One jaw of a film welder floats, so that it lies evenly against a fixed jaw while the frame bends. It carries two heated bands, 10 mm wide and 3 mm thick, 19 mm apart between centres and 1,520 mm long, with a tensioner at each end, held by two M5 screws in line with the bands, 48 mm behind the jaw's front. Between the bands a 2 mm knife enters from the opposite jaw and runs 15 mm past the bands' faces. From the jaw's front to the carrier behind it is 62 mm, of which 6 mm must stay free for movement. Six springs, 17.5 mm outside and 32 mm long as fitted, press it forward with 0.9 kN in all, around 8 mm guide pins with M6 ends. The pins stand at 250 mm pitch, the first 115 mm from the lower end. An 8 mm centring pin enters 13 mm from that end. An earth lead is screwed to the jaw's back, 50 mm below the upper end. Annual quantity: 25.

Taking 6 mm of travel from 62 mm leaves a jaw 56 mm deep. I make it 30 mm wide, just enough for both bands, and saw it to 1,520 mm from 6063-T6 profile. Aluminium spreads the bands' heat along the jaw.

The knife runs 12 mm into the jaw, since the bands stand 3 mm proud. A slot 9 mm wide and 16 mm deep leaves 4 mm beyond its teeth.

The springs are 32 mm long but have only 6 mm outside the jaw, so they sit in milled pockets 18.5 mm across and 26 mm deep. Between pocket floor and slot, 14 mm of metal remains for the pins' M6 threads. The pocket walls are 5.75 mm thick.

M5 threads in both ends hold the tensioners, and one in the back takes an earth lead. The centring hole is 8.8 mm, which leaves the jaw free to settle. The surface is anodised, except for a spot 12 mm across around the earth lead's thread: the oxide insulates, so the terminal must lie on bare metal.

The model, in build123d:

```python
"""Sprung jaw."""

from build123d import *

BAND_Y = 9.5
JAW = (62, 30)
JAW_SLOT = (41, 9)
JAW_Z = (630, 2150)
TENSIONER_SCREW = 48
CENTRING_Z = 643
PIN_D = 8
JAW_TRAVEL = 6
SPRUNG_SLOT = 16
JAW_POCKET = (18.5, 26)
JAW_PINS = [1370 + 250 * (k - 2.5) for k in range(6)]
SPRUNG_JAW = JAW[0] - JAW_TRAVEL
JAW_EARTH_Z = 2100
TURN_TO = {"x": (0, 90, 0), "y": (90, 0, 0), "z": (0, 0, 0)}


def holes(d, axis, points, length=600, mode=Mode.SUBTRACT):
    """Round holes along an axis, each centred on its point."""
    with Locations(*points):
        Cylinder(d / 2, length, rotation=TURN_TO[axis], mode=mode)


def both(half):
    return -half, half


def outline(plane, points, r=0):
    """A polygon, its corners rounded by r."""
    turning = sum(a[0] * b[1] - a[1] * b[0] for a, b in zip(points, [*points[1:], points[0]]))
    with BuildSketch(plane) as face:
        Polygon(*(points if turning > 0 else points[::-1]), align=None)
        if r:
            fillet(face.vertices(), r)
    return face.sketch


def jaw_section(deep, slot):
    half = [(deep, JAW[1] / 2), (0, JAW[1] / 2), (0, JAW_SLOT[1] / 2), (slot, JAW_SLOT[1] / 2)]
    return half + [(x, -y) for x, y in half[::-1]]


def jaw_body(deep, slot):
    """What both jaws have: the slotted section, and threads for the band tensioners and the earth wire."""
    low, length = JAW_Z[0], JAW_Z[1] - JAW_Z[0]
    extrude(outline(Plane.XY, jaw_section(deep, slot)), amount=length)
    holes(5, "z", [(TENSIONER_SCREW, y, z) for y in both(BAND_Y) for z in (0, length)], 52)
    holes(5, "x", [(deep, 0, JAW_EARTH_Z - low)], 26)


low = JAW_Z[0]
with BuildPart() as jaw:
    jaw_body(SPRUNG_JAW, SPRUNG_SLOT)
    holes(JAW_POCKET[0], "x", [(SPRUNG_JAW, 0, z - low) for z in JAW_PINS], 2 * JAW_POCKET[1])
    holes(6, "x", [(0, 0, z - low) for z in JAW_PINS])
    holes(PIN_D + 0.8, "x", [(0, 0, CENTRING_Z - low)])

result = jaw.part
```
